An obstacle sensor stands on each end face of a shop-floor transfer cart, where loads and pallets can hit it. It needs a guard that leaves its view free.

Measured from the middle of the end face and the floor:
- The sensor is 26 mm wide, 54 high and 50 deep, centred 7 mm to the left at 475 mm. With its bracket and screws it reaches 11 mm to the right.
- It looks straight out. A small status lamp on its underside must stay visible.
- The face has four M4 threads, 46.5 mm to each side, at 458 and 496 mm.
- A rail above leaves room up to 550 mm. The guard may stand out 70 mm.
- Lamplight and dust come from above.
- The guard must come off from outside without disturbing the sensor.

120 a year.

The view has to stay free in front and below, so the guard is a roof with two sides and nothing else. I cut it from 2 mm DC01, which folds cleanly, and bend it four times: a foot outward on each side, then both sides down. The other way round, the opposite side would be where the die for the foot has to stand. Paint protects it.

It is 72 mm wide and 62 mm deep, so it stands 12 mm further out than the sensor and takes the first knock. The roof's top is at 510 mm, which leaves 6 mm over the sensor. The sides reach down 62 mm, level with the sensor's lower edge, and leave the lamp in sight.

The feet span 108 mm, with 4.5 mm holes on the four threads, outside the walls where a screwdriver reaches them. They start just below the roof, so the side bends and the foot bends don't meet in one corner, while the roof runs right up to the face and keeps out light and dust.

CAD program (build123d, mm):

```python
"""Sensor hood."""

from build123d import *

HOOD_W, HOOD_H, HOOD_DEPTH, HOOD_SPAN, HOOD_TOP = 72, 62, 62, 108, 510
HOOD_SCREWS, HOOD_SCREW_Z = (93, 38), 477
SHEET_T, SHEET_R = 2, 2
CLEAR = {3: 3.4, 4: 4.5, 5: 5.5, 6: 6.6, 8: 9, 10: 11, 12: 13.5, 16: 18}


def grid(width, length, x=0, y=0):
    return [(x + i * width / 2, y + j * length / 2) for i in (-1, 1) for j in (-1, 1)]


def folded(plane, points, thickness, radius):
    """The section of a folded sheet, from the corners of its middle line."""
    with BuildSketch(plane) as section:
        with BuildLine():
            FilletPolyline(*points, radius=radius + thickness / 2)
        trace(line_width=thickness)
    return section.sketch


HOOD_HOLES = grid(*HOOD_SCREWS, y=HOOD_SCREW_Z)


def hood(width, height, depth, span, holes, screw):
    """A roof at y = 0 with two sides folded down, each with a foot folded outward on z = 0."""
    half, bend = (width - SHEET_T) / 2, SHEET_T + SHEET_R
    with BuildPart() as sheet:
        roof = folded(Plane.XY, [(-half, -height), (-half, -SHEET_T / 2), (half, -SHEET_T / 2), (half, -height)], SHEET_T, SHEET_R)
        extrude(roof, depth, dir=(0, 0, 1))
        with Locations((0, -bend, 0)):
            Box(span, height, bend + 1, align=(Align.CENTER, Align.MAX, Align.MIN), mode=Mode.SUBTRACT)
        for side in (-1, 1):
            foot = [(side * half, bend + 2), (side * half, SHEET_T / 2), (side * span / 2, SHEET_T / 2)]
            extrude(folded(Plane.XZ.offset(bend + SHEET_T), foot, SHEET_T, SHEET_R), height - bend - SHEET_T, dir=(0, -1, 0))
        with Locations(*holes):
            Hole(CLEAR[screw] / 2, 2 * SHEET_T)
    return sheet.part


SENSOR_HOOD = (HOOD_W, HOOD_H, HOOD_DEPTH, HOOD_SPAN, [(x, z - HOOD_TOP) for x, z in HOOD_HOLES], 4)

result = hood(*SENSOR_HOOD)
```
